Two of this part, bolted together, make the rim of a mowing robot's wheel and hold its solid rubber tyre. Axial sizes are for the finished pair.

- Tyre: 123 mm bore, to be stretched to 124 mm. Its beads are 39 mm wide, to be squeezed to 38 mm. Pockets in its sides, 132 mm across, take the rim's flanges, so that the pair is 43 mm wide.
- A flat disc outside the wheel carries it by six M4 × 50 socket-head bolts on a 78 mm circle, entered from the inner side.
- The wheel turns round a fixed axle, 54.1 mm across its screw heads.
- Load: 115 N on one wheel, and 4 N·m of drive.
- Mud, water and sun.
- Eight to a robot, 800 a year.

Eight hundred pieces a year pay for one injection mould, but hardly for two, so the halves are alike and meet at the wheel's middle. Glass-filled polyamide 6 is stiff enough for thin walls and does not rust.

Each half is 21.5 mm deep. A 2.5 mm web forms the outer face and, beyond the tyre seat, the flange that grips the bead. Two 2.5 mm rings rise from it: the tyre seat at 62 mm radius, and an inner ring of 30 mm radius that clears the axle's screws by about 3 mm.

Six bosses carry the bolts straight through, and 1.5 mm recesses locate their heads. Twelve ribs join the rings. They are 1.8 mm thick at the web, against sink marks, and stop 3 mm short of the joint, so only rings and bosses touch. The rings and bosses have 1° of draft, the ribs 0.6° and the bolt holes 0.7°.

The part in FreeCAD (millimetres):

```python
"""Wheel core."""

import math

import FreeCAD as App
import Part
from FreeCAD import Vector


def ring(pcd, count, start=0):
    """Places on a bolt circle."""
    turns = [math.radians(start + 360 * k / count) for k in range(count)]
    return [(pcd / 2 * math.cos(a), pcd / 2 * math.sin(a)) for a in turns]


TYRE_BED_R = 62
CORE_W, CORE_R, CORE_BORE, CORE_WALL, MOULD_DRAFT = 21.5, 66, 60, 2.5, 1  # two like halves behind the hub disc
BOLT_SEAT = 1.5
WHEEL_BOLTS = ring(78, 6, 45)


def box(x0, x1, y0, y1, z):
    """A closed rectangular wire at height z."""
    return Part.makePolygon([Vector(x0, y0, z), Vector(x1, y0, z), Vector(x1, y1, z),
                             Vector(x0, y1, z), Vector(x0, y0, z)])


def make_wheel_core():
    """Half a wheel core: its web lies on z = 0, its open side meets the other half."""
    lean = (CORE_W - CORE_WALL) * math.tan(math.radians(MOULD_DRAFT))
    bore, bed = CORE_BORE / 2, TYRE_BED_R
    origin, axis = Vector(0, 0, 0), Vector(0, 0, 1)

    rib_h = CORE_W - CORE_WALL - 3
    taper = rib_h * math.tan(math.radians(0.6))
    x0, x1, y = bore + CORE_WALL / 2, bed - CORE_WALL / 2, 1.8 / 2
    rib = Part.makeLoft([box(x0, x1, -y, y, CORE_WALL),
                         box(x0 + taper, x1 - taper, -y + taper, y - taper, CORE_WALL + rib_h)], True, True)

    outline = [(bore, 0), (CORE_R - 0.2, 0), (CORE_R - 0.25, CORE_WALL), (bed + lean, CORE_WALL), (bed, CORE_W),
               (bed - CORE_WALL + lean, CORE_W), (bed - CORE_WALL, CORE_WALL),
               (bore + CORE_WALL + lean, CORE_WALL), (bore + CORE_WALL, CORE_W), (bore + lean, CORE_W)]
    points = [Vector(x, 0, z) for x, z in outline]
    core = Part.Face(Part.makePolygon(points + points[:1])).revolve(origin, axis, 360)
    # the two inner corners at the foot of the walls
    corners = [e for e in core.Edges
               if isinstance(e.Curve, Part.Circle)
               and abs(e.Curve.Center.z - CORE_WALL) < 1e-6
               and bore < e.Curve.Radius < bed]
    core = core.makeFillet(1, corners)
    core = core.rotated(origin, axis, 45)  # the seam runs under a rib

    count = 2 * len(WHEEL_BOLTS)
    ribs = [rib.rotated(origin, axis, 45 + 360 * k / count) for k in range(count)]
    bosses, holes = [], []
    for x, y in WHEEL_BOLTS:
        bosses.append(Part.makeCone(9.6 / 2, 9.6 / 2 - lean, CORE_W - CORE_WALL, Vector(x, y, CORE_WALL)))
        holes.append(Part.makeCone(7.5 / 2, 7.4 / 2, BOLT_SEAT, Vector(x, y, 0)))
        holes.append(Part.makeCone(4.5 / 2, 5 / 2, CORE_W - BOLT_SEAT, Vector(x, y, BOLT_SEAT)))
    core = core.multiFuse(ribs + bosses).removeSplitter()
    return core.cut(holes).removeSplitter()


result = make_wheel_core()
Part.show(result)
```
